A walking toy's front left leg swings 12° each way on a 4 mm axle, 74 mm above the floor. From that axle, and outward from the toy's mid-plane: the body wall, at 21.4 to 23 mm, has an 11.2 mm hole; a 14 mm crank disc, at 23.4 to 25.6 mm, turns about a point 19 mm up, and its 5 mm pin, at 25.6 to 28.4 mm, circles that point with a 4 mm radius; a link to the rear leg, which is as long and has the same arm, lies with its 6.7 mm eye 10 mm up, at 30.4 to 32.4 mm; a 17 mm roller with a 10 mm ratchet at its inner end, at 28.7 to 36.2 mm, turns on a 3 mm steel pin 65.5 mm down and 4 mm ahead, its pawl on a 2 mm pin 5 mm behind and 7 mm above that; a cap closes the foot at 36.4 mm; and a side cover over the leg's upper end, with its inside at 32.6 mm, has walls 11 mm ahead of and behind the axle, which stop the leg 1° beyond its swing. Children may pull this paw or the rear one with 90 N in any direction, there is fluff about, and 100,000 are needed a year.

Six neighbours meet this leg at different depths, which suits one ABS moulding with ribs and hollows in place of most thick sections. Two bars in the thigh stay 4.5 mm thick and 9.1 mm deep for strength; they lengthen the cooling, and must be checked for voids.

An 11 mm hub reaches in to 17.5 mm, passes the body wall and steadies the leg on its axle against side pulls. Above it, a slot 5.2 mm wide and 13.8 mm long takes the crank pin, which moves between 15 and 23 mm from the pivot. At the end of the swing the pin can't yield, and 90 N at the paw loads the slot with 90 × 74/18.6 = 358 N. The cover stops the leg 1° further on; with less play than that, the slot takes the load first. A 1.2 mm web behind the slot ties its walls together, 0.4 mm clear of the pin. This head and the thigh must be pull-tested first.

A 6.5 mm stud carries the link. A pull of 90 N at the rear paw can load it with 90 × 74/9.8 = 680 N, about 25 MPa of shear in its cored section. That is near the limit of ABS, so the stud must be pull-tested too. In the foot, 5.5 mm deep seats grip the two steel pins, a shroud keeps fluff off the ratchet, and a peg stops the pawl from swinging over. The sole lies 4.6 mm up, so only the roller treads. A boss takes the cap's screw.

The part in CadQuery (millimetres):

```python
"""Front left leg. Drawn from its pivot, with z = 0 on the toy's mid-plane: x points to the toy's rear, y up and z outward. A front leg has a slot for the crank pin; the link's stud is above a front pivot and below a rear one."""

import math
import cadquery as cq

PIVOT_Z = 74
CRANK_RISE, THROW, LINK_ARM = 19, 4, 10  # the legs swing 12 degrees each way
DRAFT = 0.6
PLAY = 0.2
SLACK = 0.3
LEAD_IN = 0.3
PILOT = 1.9
BOSS_D = 4.8
CORE_D = 2.8  # the link's stud is cored from its outer end
TORSO_HALF = 23
SPIGOT = 1
GRIP = 0.05
CRANK_PIN_D = 5
LEG_X, LEG_T, LEG_W, RIM_IN, RIM_OUT, RIM_T, RIM_TOP, TOE_Y = 26, 2.5, 13, 3.5, 7.9, 1.5, 52, -14.5
HIP_OUT, HIP_RIB_OUT, LEG_HUB_D, LEG_HUB_X, HEAD_W = 30, 32.4, 11, 17.5, 11.4
FRONT_THIGH, THIGH_CHANNEL = [(6, 46), (8.3, 51), (8.3, 80), (6.5, 85)], 7.6
LEG_HEAD, LEG_WEB, WEB_T = [(8.2, 80), (8.2, 84), (HEAD_W / 2, 96)], [(7.9, 80), (4.4, 97, 1)], 1.2
FRONT_SLOTS = [(5.2, 7, 68.5, 79.5), (-7, -5.2, 68.5, 79.5)]
SOLE_Z, SOLE_T, SOLE_IN, SOLE_OUT, SOLE_TOE, SOLE_HEEL, SOLE_CORNER = 4.6, 1.4, 20, 43.3, -17.8, 8.3, 6
ANKLE_Z = 29
CAP_SCREW_Z = 24
LEG_AXLE_D = 4
STUD_D = 6.5
STUD_L = 2.4
STUD_SEAT = 0.3
TYRE_BORE, TYRE_CORD, TYRE_STRETCH, TYRE_GAP = 12, 2.5, 0.4, 0.25  # an O-ring; the gap lies between the stretched ring and the sole
ROLLER_D = TYRE_BORE + 2 * TYRE_CORD
ROLLER_Y = -4
SPINDLE_D = 3
PIN_X = 23
RATCHET_TIP = 5
RATCHET_W = 2.5
PAWL_AT = (5, 7)
PAWL_STOP_AT = (0.4, 10.2)
PAWL_PIN_D = 2
ROLLER_AT = (ROLLER_Y, ROLLER_D / 2 - PIVOT_Z)  # from the leg's pivot
LEG_OUT = LEG_X + LEG_T
CAP_X = LEG_OUT + RIM_OUT
SOLE_TOP = SOLE_Z + SOLE_T


def plan(*corners):
    """A flat outline through corners (x, y) or (x, y, radius)."""
    wire = cq.Wire.makePolygon([cq.Vector(*corner[:2]) for corner in corners], close=True)
    for x, y, *radius in corners:
        if radius and radius[0] > 0:
            corner = min(wire.Vertices(), key=lambda v: (v.Center() - cq.Vector(x, y)).Length)
            wire = wire.fillet2D(radius[0], [corner])
    return wire


def oblong(x0, x1, y0, y1, radius=0):
    return plan((x0, y0, radius), (x1, y0, radius), (x1, y1, radius), (x0, y1, radius))


def inset(outline, by):
    return outline.offset2D(-by)[0]


def drafted(outline, z0, z1, draft=DRAFT):
    """The outline drawn from z0 to z1. It narrows toward z1."""
    solid = cq.Workplane("XY").add(outline).toPending().extrude(abs(z1 - z0), taper=draft)
    return (solid if z1 > z0 else solid.mirror("XY")).translate((0, 0, z0))


def peg(at, d, z0, z1, draft=DRAFT):
    """A round boss or core pin, d across at z0, which narrows toward z1."""
    plane, high = cq.Plane((*at, z0), (0.6, 0.8, 0), (0, 0, z1 - z0)), abs(z1 - z0)
    if draft:
        solid = cq.Solid.makeCone(d / 2, d / 2 - high * math.tan(math.radians(draft)), high)
    else:
        solid = cq.Solid.makeCylinder(d / 2, high)
    return cq.Workplane(obj=solid.moved(plane.location))


def pivot(at, d, z0, z1, draft=DRAFT):
    """A peg that something is slipped on, with a lead-in at its end."""
    return peg(at, d, z0, z1, draft).edges(">Z" if z1 > z0 else "<Z").chamfer(LEAD_IN)


def bore(at, d, z0, z1, draft=0):
    """A plain seat with a lead-in at its mouth, z0."""
    return peg(at, d, z0, z1, draft).union(peg(at, d + 2 * LEAD_IN, z0, z0 + math.copysign(LEAD_IN + 0.1, z1 - z0), 45))


def both_sides(rows):
    """Corners, from a leg's pivot, of an outline that is given by half widths and heights."""
    return [(half, z - PIVOT_Z, *rest) for half, z, *rest in rows] + [(-half, z - PIVOT_Z, *rest) for half, z, *rest in rows[::-1]]


def shin_outline(top):
    """Foot and shin, up to the height top."""
    half, foot = LEG_W / 2, SOLE_Z - PIVOT_Z
    return plan((-half, top - PIVOT_Z, 2), (-half, foot + 20.5, 6), (TOE_Y, foot + 8.5, 5), (TOE_Y, foot), (half, foot), (half, top - PIVOT_Z, 2))


def sole(start, end):
    """The part of the sole from start to end. It lies so high that it clears the floor by 1.8 at the ends of the stride."""
    plate = drafted(oblong(SOLE_TOE, SOLE_HEEL, SOLE_Z - PIVOT_Z, SOLE_TOP - PIVOT_Z), start, end, 0.5)
    corners = drafted(oblong(SOLE_TOE - 1, SOLE_HEEL + 1, SOLE_IN, SOLE_OUT, SOLE_CORNER), 0, PIVOT_Z, 0)
    return plate.intersect(corners.rotate((0, 0, 0), (1, 0, 0), 90))


def leg_hub():
    return pivot((0, 0), LEG_HUB_D + 0.15, HIP_OUT - 1, LEG_HUB_X)


def leg_hollows():
    """What is cored from a leg's inner side, past the parting: the thigh's slots and the crank pin's."""
    flank, floor = TORSO_HALF + SLACK, HIP_OUT - LEG_T
    slots = [drafted(oblong(y0, y1, z0 - PIVOT_Z, z1 - PIVOT_Z), flank, floor).cut(leg_hub()) for y0, y1, z0, z1 in FRONT_SLOTS]
    slot = (
        cq.Workplane("XY", origin=(0, CRANK_RISE, LEG_X))
        .slot2D(2 * THROW + 0.6 + CRANK_PIN_D + PLAY, CRANK_PIN_D + PLAY, 90)
        .extrude(HIP_OUT - WEB_T - LEG_X)
    )
    channel = [(FRONT_THIGH[0][1] - 1, RIM_TOP - RIM_T, LEG_X), (RIM_TOP, PIVOT_Z - LEG_HUB_D / 2 - 0.5, floor), (PIVOT_Z + LEG_HUB_D / 2 + 0.5, FRONT_THIGH[-1][1] + 1, LEG_X)]
    return [*slots, slot, *[drafted(oblong(-THIGH_CHANNEL / 2, THIGH_CHANNEL / 2, z0 - PIVOT_Z, z1 - PIVOT_Z), flank, x) for z0, z1, x in channel]]


shin, flank = shin_outline(RIM_TOP), TORSO_HALF + SLACK
stud, pawl = (0, LINK_ARM), (ROLLER_AT[0] + PAWL_AT[0], ROLLER_AT[1] + PAWL_AT[1])
thigh = plan(*both_sides(FRONT_THIGH))
ratchet_end, screw = LEG_OUT + RATCHET_W, (0, CAP_SCREW_Z - PIVOT_Z)

inner_rim = drafted(shin, LEG_X, LEG_X - RIM_IN).cut(
    drafted(oblong(TOE_Y - 1, LEG_W, -PIVOT_Z, ANKLE_Z - 6 - PIVOT_Z), LEG_X - RIM_IN, LEG_X)
)
leg = (
    drafted(shin, LEG_X, CAP_X)
    .union(inner_rim)
    .cut(drafted(inset(shin, RIM_T), CAP_X, LEG_OUT))
    .cut(drafted(inset(shin, RIM_T), LEG_X - RIM_IN, LEG_X))
    .union(sole(LEG_X, CAP_X))
    .union(sole(LEG_X, SOLE_IN))
    .union(drafted(thigh, LEG_X, HIP_OUT))
    .union(drafted(thigh, LEG_X, flank))
    .cut(drafted(oblong(-THIGH_CHANNEL / 2, THIGH_CHANNEL / 2, FRONT_THIGH[0][1] - 1 - PIVOT_Z, RIM_TOP - RIM_T - PIVOT_Z), HIP_OUT, LEG_OUT))
)

tip = PIVOT_Z + CRANK_RISE + THROW + HEAD_W / 2 + 0.2
leg = leg.union(drafted(plan(*both_sides([*LEG_HEAD, (HEAD_W / 2, tip, HEAD_W / 2 - 0.1)])), LEG_X, LEG_OUT, 0))
leg = leg.union(drafted(plan(*both_sides(LEG_WEB)), LEG_OUT, HIP_OUT))
for way in (1, -1):
    leg = leg.union(drafted(oblong(*sorted((way * THIGH_CHANNEL / 2, way * (FRONT_THIGH[1][0] - 0.1))), RIM_TOP - 1 - PIVOT_Z, 2, 1), HIP_OUT, HIP_RIB_OUT))

for hollow in leg_hollows():
    leg = leg.cut(hollow)

leg = (
    leg.union(leg_hub())
    .cut(peg((0, 0), LEG_AXLE_D + 0.35, LEG_HUB_X, LEG_X))
    .cut(peg((0, 0), LEG_AXLE_D + 1, LEG_HUB_X, LEG_HUB_X + 0.4, 45))
    .cut(bore((0, 0), LEG_AXLE_D + 0.2, HIP_OUT, LEG_X, DRAFT))
    .union(peg(stud, STUD_D + 0.5, HIP_OUT, HIP_OUT + STUD_SEAT))
    .union(pivot(stud, STUD_D, HIP_OUT, HIP_OUT + STUD_L))
    .cut(peg(stud, CORE_D, HIP_OUT + STUD_L, HIP_OUT))
)

# The foot: a shroud round the ratchet, open only to the pawl; seats for two steel pins; a roof and a screw boss for the cap
leg = (
    leg.union(peg(ROLLER_AT, 2 * RATCHET_TIP + 3.2, LEG_X, ratchet_end))
    .cut(peg(ROLLER_AT, 2 * RATCHET_TIP + 0.8, ratchet_end, LEG_OUT))
    .cut(peg(ROLLER_AT, ROLLER_D + TYRE_STRETCH + 2 * TYRE_GAP, CAP_X, ratchet_end))
    .cut(drafted(oblong(ROLLER_Y - 3.5, LEG_W / 2 - RIM_T - 0.1, ROLLER_AT[1] + 2, ROLLER_AT[1] + 8), ratchet_end, LEG_OUT, 0))
    .union(peg(ROLLER_AT, SPINDLE_D + 4, LEG_X, PIN_X - 1))
    .union(peg(pawl, PAWL_PIN_D + 3.6, LEG_X, PIN_X - 1))
    .union(pivot((ROLLER_AT[0] + PAWL_STOP_AT[0], ROLLER_AT[1] + PAWL_STOP_AT[1]), PAWL_PIN_D, LEG_OUT, ratchet_end, 0))
    .union(peg(screw, BOSS_D, LEG_OUT, CAP_X - SPIGOT))
    .union(drafted(oblong(0.5 - LEG_W / 2, LEG_W / 2 - 0.5, ANKLE_Z - RIM_T - PIVOT_Z, ANKLE_Z - PIVOT_Z), LEG_OUT, CAP_X))
    .cut(bore(ROLLER_AT, SPINDLE_D - GRIP, LEG_OUT, PIN_X))
    .cut(bore(pawl, PAWL_PIN_D - GRIP / 2, LEG_OUT, PIN_X))
    .cut(peg(screw, PILOT, CAP_X - SPIGOT, LEG_OUT))
)

result = leg
```
